- Left side of a drawer case that holds two drawers and a pull-out writing slide.
- Datum: outer face, rear edge, top of the board below. The board above is 234 mm up; the case front is 440 mm forward.
- Both boards have a mortise 30 mm wide and 6 mm deep, from 8 to 408 mm forward.
- A leg's round tenon, 15.9 mm, rises 25 mm above the lower board, 422 mm forward and 18 mm in.
- 8 mm dowels stand 20 mm out of the boards, 17 mm in: below at 60 mm forward, above at 60 and 240 mm.
- Three levels of rails and runners, 18 mm thick, have undersides at 82, 182 and 216 mm. They reach 6 mm into this side, and the rails' tenons start 16 mm behind the front.
- A 6 mm back panel laps this side by 10 mm.
- The loaded slide presses down with about 140 N at the front and up with 90 N at its tail.
- Humidity 30 to 75 %; 100 a year.

The leg's tenon sets the thickness. Its 16 mm socket is centred 18 mm in, so it would break out of a 22 mm side; 30 mm leaves 4 mm inside and 10 mm outside. The socket is 26 mm deep, well below the first rail.

The side is solid oak with the grain upright, joined from boards and routed. Its tongues, 6 mm long, start 40 mm behind the front, which keeps them clear of the socket, and stop 16 mm from the rear.

Three housings, 18.1 mm wide and 6 mm deep, carry the rails and runners. They start 8 mm behind the front, so the front edge shows no joint, and run out at the rear, so that runners can slide in from behind. A rebate 6 mm deep and 10 mm wide takes the back panel.

The part in CadQuery (millimetres):

```python
"""Case left."""

import cadquery as cq

BAY_DEPTH = 440
BOARD = 20
BAY_SIDE, RAIL = 30, 18
CASE_H = 234
HOUSING = 6
SHOULDER = 16
CORNER = 4
FIT = 0.1
PLY, BACK_LAP = 6, 10  # backs and their rebates
FRONT_SHOULDER = 40  # a side's tenons start behind the legs'
TENON_D, SOCKET = 16, 26  # the tenon of a foot or leg passes through the board into a socket in the leg or side above
DOWEL_D, DOWEL_L, DOWEL_X, DOWEL_Y = 8, 60, 17, (-60, -240)  # dowels tie the sides through the boards
DOWELS = [(DOWEL_X, y) for y in DOWEL_Y]
LEG_IN = 18
LEG = (LEG_IN, LEG_IN - BAY_DEPTH)
BASE_DOWELS = DOWELS[:1]
BAY_RAILS = (82, 182, CASE_H - RAIL)


def block(x0, x1, y0, y1, z0, z1, radius=0):
    body = (
        cq.Workplane("XY", origin=(min(x0, x1), min(y0, y1), min(z0, z1)))
        .box(abs(x1 - x0), abs(y1 - y0), abs(z1 - z0), centered=False)
    )
    return body.edges("|Z").fillet(radius) if radius else body


def end_holes(points, y, d, depth, way=1):
    """Holes at (x, z) that run along y, upward for way 1."""
    return cq.Workplane("XZ", origin=(0, y, 0)).pushPoints(points).circle(d / 2).extrude(-way * depth)


# A side: x runs from -depth to the rear, y up; it has a shouldered tenon below and above.
side = block(-BAY_DEPTH, 0, -HOUSING, CASE_H + HOUSING, 0, BAY_SIDE)
for y, way in ((0, -1), (CASE_H, 1)):
    for x, out in ((FRONT_SHOULDER - BAY_DEPTH, -1), (-SHOULDER, 1)):
        side = side.cut(
            block(x, x + out * 2 * FRONT_SHOULDER, y, y + way * 2 * SHOULDER, 0, BAY_SIDE, CORNER)
        )

# Stopped housings across a side, for boards whose undersides are at the levels.
for y in BAY_RAILS:
    side = side.cut(
        block(
            SHOULDER / 2 - BAY_DEPTH, SHOULDER,
            y - FIT / 2, y + RAIL + FIT / 2,
            BAY_SIDE - HOUSING, BAY_SIDE,
            CORNER,
        )
    )

side = side.cut(block(-PLY, 1, -HOUSING, CASE_H + HOUSING, BAY_SIDE - BACK_LAP, BAY_SIDE))

# The socket for a leg's or foot's tenon, in the lower end of a side
side = side.cut(end_holes([(LEG[1], LEG[0])], 0, TENON_D, SOCKET))

# Holes in the ends of a side, for those of the dowels that meet it.
for dowels, y, way in ((BASE_DOWELS, -HOUSING, 1), (DOWELS, CASE_H + HOUSING, -1)):
    points = [(v, u) for u, v in dowels]
    side = side.cut(end_holes(points, y, DOWEL_D, (DOWEL_L - BOARD) / 2 + HOUSING + 1, way))

result = side
```
